This is the top half of the handle of a powered, stabilised fork; 20,000 a year are needed, and they must stand splashes, wiping and drops. Measured from the handle's rear tip on the seam (y forward, z up), it meets a lower shell up to 47.4 mm wide, whose lip is 1 thick, 1.2 high and 1.25 in from the skin, and four 2 x 10 mm thread-forming screws that rise at x ±14.6, y 20.5 and 59, through ears with their tops at z −3 and −5.8; the screws' heads bear at z −6.5 and −8.7. It also closes over a seal rim 1.5 thick round a 30 x 17.4 mouth at y 66, two charging strips 2.4 x 0.3 at x ±4.5 on a rear board 12.4 wide, whose top lies on the seam and where the lip is left out, a lithium cell 27 wide and 6 thick that stands on edge from y 9.1 to 15.1, up to z 5.4, and may swell by 0.8, sockets up to z 9.4, a peg head at y 45.4, z 6.9 that must not lift, and stop pads at y 62.1, z 7.4 that push up with as much as 140 N; a lamp inside the tail must be visible, and nothing may rise above z 16.

The lamp has to be seen and the handle may be dropped, so I mould the shell in smoked clear polycarbonate, 2.4 mm thick. A light guide isn't needed. The crown reaches z 14.3, which leaves room over the sockets.

Four bosses run down to the ears, so each screw clamps ear and shells in one stack. The front screws grip over about 7 mm. A rib 13 mm wide ends 0.1 above the stop pads and takes their push into the roof. A hollow post does the same over the peg's head; its bore keeps the plastic thin behind the visible face.

At the seam a rebate takes the lip and leaves room for sealant. A groove 0.4 high and 0.3 deep outside hides small steps between the shells. The seal's groove is open at the seam and narrows toward the crown, so it draws with the core and needs no slide.

The model, in CadQuery:

```python
"""Upper shell."""

import math
import cadquery as cq

SEAM = 26.4  # above the lowest point of the belly
HANDLE = [(0, 2.5, 1.5, 5, 0), (0.4, 5.2, 3.2, 10.5, 0), (1.3, 8.3, 5.2, 15, 0), (3.2, 12.5, 7.6, 19, 0), (6, 16.2, 9.8, 22.4, 0),
          (10.5, 19.4, 12, 25.3, 0), (16.5, 22, 13.8, SEAM, 0), (22.5, 23.1, 14.3, SEAM, 0), (28.5, 23.5, 13.9, 25, 0),
          (36.5, 23.7, 13.3, 20.6, 0), (41, 23.6, 13.3, 17, 0), (45, 23.5, 13.3, 14.2, 0), (49, 23.3, 13.3, 13.7, 0),
          (59.5, 22.6, 13.3, 13.7, 0.4), (67, 21.6, 13.3, 13.7, 1), (69.3, 20.6, 12.6, 13, 1), (70.4, 18.6, 11, 11.3, 1),
          (70.6, 15, 8, 8, 1), (70.7, 10, 4, 4, 0)]
FULLNESS = 2.5  # of the sections: 2 is an ellipse
FRONT_R = 80  # bow of the front face, seen from above
WALL = 2.4
SKIN_DRAFT, DRAFT, BORE_DRAFT = 1.5, 1, 0.7
ROOM_END = 64
ROOM_STATIONS = [*(WALL + step for step in (0, 0.4, 1.2, 2.8, 5.3, 9)), 17, 22.5, 28, 35, 40, 44.5, 49, 58, ROOM_END]
LIP_INSET = 1.25
LIP_H = 1.2
LIP_END = 63.5
REVEAL_H, REVEAL_DEPTH = 0.4, 0.3  # the fine groove along the seam
PLAY = 0.1  # a side, where mouldings locate each other
MOUTH_W, MOUTH_H, MOUTH_R = 30, 17.4, 8
RIM_W, RIM_Y, RIM_T = 2, 65.2, 2  # the groove that takes the seal's rim
BOSS_X, BOSS_FRONT_Y, BOSS_REAR_Y = 14.6, 59, 20.5
UPPER_BOSS_D = 4.4
BOSS_CORED = 12
STOP_RIB_Y = 62.1
STOP_RIB_W = 13
STOP_RIB_T = 1.3
KEEPER_D, KEEPER_BORE = 3.2, 1.2  # the post over the peg's head
TAP_PILOT = 1.6
LEAD_IN = 0.3
DECK_Z = -3
SILL_Z = -5.8
DECK_REAR = 15.6
BRIDGE_Z = 5.6
PEG_YS = (29.7, 45.4)
STAKE_H = 0.5
STOP_PAD_Z = 7.4
COVER_Y = 72.6
BOARD_T = 0.8
MAIN_TOP = BRIDGE_Z + BOARD_T
REAR_W = 12.4
REAR_L = 5.5
CONTACT_X = 4.5
CONTACT_W = 2.4
CONTACT_T = 0.3
CONTACT_L = 6
CELL_T, CELL_W, CELL_L, CELL_BOARD, CELL_X, CELL_Z = 6, 20, 27, 4, 0.4, -4.6  # a 602025 with its protection board
CELL_SWELL, CELL_ROOM = 0.8, 0.5  # the bay takes a cell that much thicker, with room all round
PAD_T = 0.5
CELL_Y = DECK_REAR - PAD_T


def tan(degrees):
    return math.tan(math.radians(degrees))


def pair(x, y):
    return [(-x, y), (x, y)]


def both_sides(points):
    """A right half outline and its mirror image."""
    return [*points, *((-x, y) for x, y in points[::-1] if x)]


def between(points, at):
    """The value at a place, on straight lines through (place, value) points."""
    k = min(max(sum(p[0] <= at for p in points), 1), len(points) - 1)
    (a, u), (b, v) = points[k - 1:k + 1]
    return u + (v - u) * (at - a) / (b - a)


def taper(d, tip, root, draft=DRAFT):
    """An upright boss or core pin, d across at its tip, that grows toward its root."""
    h = abs(root - tip)
    return cq.Solid.makeCone(d / 2, d / 2 + h * tan(draft), h, cq.Vector(0, 0, tip), cq.Vector(0, 0, root - tip))


def lead_in(d, mouth, way):
    """The chamfer of an upright hole whose mouth looks up (way = 1) or down."""
    return taper(d - 0.2, mouth - way * (LEAD_IN + 0.1), mouth + way * 0.1, 45)


def arch(y, half, rise, mid, n, bow=0, tilt=0):
    """Half a section across y: from the widest line on the right, over the crown, to the left. Its crown leans forward by tilt."""
    lean, fine = min(tan(SKIN_DRAFT) * rise, 0.6 * half), []
    for k in range(401):
        c, r = math.cos(k * math.pi / 400), math.sin(k * math.pi / 400) ** (2 / n) if 0 < k < 400 else 0
        x = (half - lean * r) * math.copysign(abs(c) ** (2 / n), c)
        fine.append(cq.Vector(x, y - bow * x * x / (2 * FRONT_R) + tilt * rise * r, mid + rise * r))
    run = [0]
    for a, b in zip(fine, fine[1:]):
        run.append(run[-1] + (b - a).Length)
    points = [fine[0]]
    for k in range(1, 12):
        s = run[-1] * k / 12
        i = sum(length <= s for length in run) - 1
        points.append(fine[i] + (fine[i + 1] - fine[i]) * ((s - run[i]) / (run[i + 1] - run[i])))
    points.append(fine[-1])
    ways = [cq.Vector(-lean, way * tilt * rise, way * rise).normalized() * (run[-1] / 12) for way in (1, -1)]
    return cq.Edge.makeSpline(points, tangents=ways, parameters=list(range(13)), scale=False)


def even(rows, count):
    """Rows at even steps, on curves that pass through the given ones and never overshoot them."""
    steps = [math.hypot(b[0] - a[0], max(abs(v - u) for u, v in zip(a[1:4], b[1:4]))) for a, b in zip(rows, rows[1:])]
    rates = [[(v - u) / h for u, v in zip(a, b)] for a, b, h in zip(rows, rows[1:], steps)]
    slopes = [rates[0], *([2 * p * q / (p + q) if p * q > 0 else 0 for p, q in zip(a, b)] for a, b in zip(rates, rates[1:])), rates[-1]]
    out = []
    for i in range(count):
        s, k = i * sum(steps) / (count - 1), 0
        while k < len(steps) - 1 and s > steps[k]:
            s, k = s - steps[k], k + 1
        t, h = s / steps[k], steps[k]
        out.append([round((1 + 2 * t) * (1 - t) ** 2 * a + t * (1 - t) ** 2 * h * p + t * t * (3 - 2 * t) * b + t * t * (t - 1) * h * q, 6)
                    for a, b, p, q in zip(rows[k], rows[k + 1], slopes[k], slopes[k + 1])])
    return out


def mouth(y, grow=0):
    """The rounded rectangle of the mouth, at a given y and larger all round."""
    return (cq.Workplane("XZ", origin=(0, y, 0))
            .rect(MOUTH_W - 2 * MOUTH_R, MOUTH_H - 2 * MOUTH_R)
            .offset2D(MOUTH_R + grow))


def handle_profile(column, inset):
    """(y, size) along the seam (column 1), the back (2) or the belly (3), moved inward."""
    line = [cq.Vector(r[0] - (column == 1) * r[4] * r[1] ** 2 / (2 * FRONT_R), r[column], 0) for r in even(HANDLE, 120) if r[0] < 68]
    ways = [(line[min(k + 1, len(line) - 1)] - line[max(k - 1, 0)]).normalized() for k in range(len(line))]
    return [(p.x + inset * w.y, p.y - inset * w.x) for p, w in zip(line, ways)]


def half_handle(rows, past):
    """What lies above the seam, and a little past it. Both ends lean inward, for draft."""
    arches = [arch(y, half, top + past, -past, FULLNESS, bow, tan(DRAFT) * (1 - 2 * y / HANDLE[-1][0]))
              for y, half, top, _, bow in even(rows, 44)]
    wires = [cq.Wire.assembleEdges([edge, cq.Edge.makeLine(edge.endPoint(), edge.startPoint())]) for edge in arches]
    return cq.Workplane(obj=cq.Solid.makeLoft(wires))


def skin():
    above = cq.Workplane().box(4 * SEAM, 8 * SEAM, SEAM, centered=(True, True, False))
    return half_handle(HANDLE, 0.3).intersect(above)


def room():
    profiles = [handle_profile(column, WALL) for column in (1, 2, 3)]
    return half_handle([(y, *(between(p, y) for p in profiles), 0) for y in ROOM_STATIONS], 0.6)


def seam_face(inset, end):
    """The handle's outline at the seam, moved inward, from the tail to y = end."""
    profile = handle_profile(1, inset)
    side = [(x, y) for y, x in profile[::3] if y < end - 1] + [(between(profile, end), end)]
    return cq.Workplane().spline([*((-x, y) for x, y in side[::-1]), *side]).close()


SHELL_SCREWS = [(x, y, SILL_Z) for x, y in pair(BOSS_X, BOSS_FRONT_Y)] + [(x, y, DECK_Z) for x, y in pair(BOSS_X, BOSS_REAR_Y)]  # x, y, top of the ear


def rim_groove():
    """The seat of the seal's rim, with a lead-in on both edges. It narrows from the seam to the crowns, for draft."""
    reach = MOUTH_H / 2 + 2 * RIM_W
    lean = reach * tan(BORE_DRAFT)
    edges = [(RIM_Y - LEAD_IN, -0.1), (RIM_Y + LEAD_IN, 3 * LEAD_IN),
             (RIM_Y + RIM_T - LEAD_IN, 3 * LEAD_IN), (RIM_Y + RIM_T + LEAD_IN, -0.1)]
    return (cq.Workplane("YZ", origin=(0, RIM_Y + RIM_T / 2, 0))
            .polyline(both_sides([(RIM_T / 2 - lean, -reach), (RIM_T / 2, 0), (RIM_T / 2 - lean, reach)])).close()
            .extrude(MOUTH_W, both=True)
            .intersect(mouth(COVER_Y, RIM_W).extrude(COVER_Y - ROOM_END))
            .union(cq.Solid.makeLoft([mouth(y, grow).val() for y, grow in edges], True)))


def cell_body(grow=0, swell=0, stretch=0):
    """The cell on edge, about the middle of the face that is taped on; it may be grown all round, thicker, and drawn out along z."""
    pouch = (cq.Workplane("YZ", origin=(-CELL_L / 2 - grow, -(CELL_T + swell) / 2, stretch / 2))
             .rect(CELL_T + swell + 2 * grow, CELL_W + abs(stretch) + 2 * grow)
             .extrude(CELL_L - CELL_BOARD + 2 * grow)
             .edges("|X").fillet(0.3 * CELL_T + grow))
    board = (cq.Workplane("YZ", origin=(CELL_L / 2 + grow, -CELL_T / 2, stretch / 2))  # protection board under tape
             .rect(0.8 * CELL_T + 2 * grow, CELL_W - 1.5 + abs(stretch) + 2 * grow)
             .extrude(-CELL_BOARD - grow)
             .edges("|X").fillet(0.8 + grow))
    return pouch.union(board)


def cell_bay():
    """It relieves a shell's wall at the cell's rear corners, and is open toward the seam"""
    return cell_body(CELL_ROOM, CELL_SWELL, -CELL_T).translate((CELL_X, CELL_Y, CELL_Z))


def make_upper_shell():
    roof = max(row[2] for row in HANDLE)
    spread = 2 * roof * tan(DRAFT)
    stop_rib = (cq.Workplane(origin=(0, STOP_RIB_Y, STOP_PAD_Z + PLAY))  # takes the push of the stop pads
                .rect(STOP_RIB_W, STOP_RIB_T)
                .workplane(offset=roof)
                .rect(STOP_RIB_W + spread, STOP_RIB_T + spread)
                .loft(ruled=True))
    keeper = (cq.Workplane(obj=taper(KEEPER_D, MAIN_TOP + STAKE_H + PLAY, roof, BORE_DRAFT))  # keeps the peg's head from lifting
              .cut(taper(KEEPER_BORE, roof, MAIN_TOP, BORE_DRAFT))
              .translate((0, PEG_YS[-1], 0)))
    hollow = room().union(cell_bay()).cut(stop_rib).cut(keeper)
    for x, y, ear in SHELL_SCREWS:
        hollow = hollow.cut(taper(UPPER_BOSS_D, ear, roof, BORE_DRAFT).translate(cq.Vector(x, y, 0)))

    # rebate for the lip and the sealant; at the tail the wall comes down on to the rear board
    rebate = (seam_face(LIP_INSET - PLAY, LIP_END + 0.3)
              .extrude(LIP_H + 2 * PLAY)
              .cut(cq.Workplane().box(REAR_W + 1.4, 2 * REAR_L, 4 * LIP_H)))
    reveal = (cq.Workplane()
              .rect(3 * SEAM, 2 * (RIM_Y + RIM_T))
              .extrude(REVEAL_H, both=True)
              .cut(seam_face(REVEAL_DEPTH, RIM_Y + RIM_T + 0.3).extrude(REVEAL_H, both=True)))
    shell = (skin()
             .cut(hollow)
             .cut(rebate)
             .cut(reveal)
             .cut(mouth(COVER_Y).extrude(COVER_Y - ROOM_END + 1))
             .cut(rim_groove()))
    for x, y, ear in SHELL_SCREWS:
        at = cq.Vector(x, y, 0)
        shell = (shell
                 .union(taper(UPPER_BOSS_D, ear, LIP_H + 2 * PLAY, BORE_DRAFT).translate(at))  # the bosses reach down to the ears
                 .cut(taper(TAP_PILOT - 0.15, ear + BOSS_CORED, ear - 1, BORE_DRAFT).translate(at))
                 .cut(lead_in(TAP_PILOT + 0.1, ear, -1).translate(at)))
    contacts = (cq.Workplane()  # ways out for the contacts
                .pushPoints(pair(CONTACT_X, 0))
                .box(CONTACT_W + 2 * PLAY, CONTACT_L, 2 * (CONTACT_T + PLAY)))
    return shell.cut(contacts)


result = make_upper_shell()
```
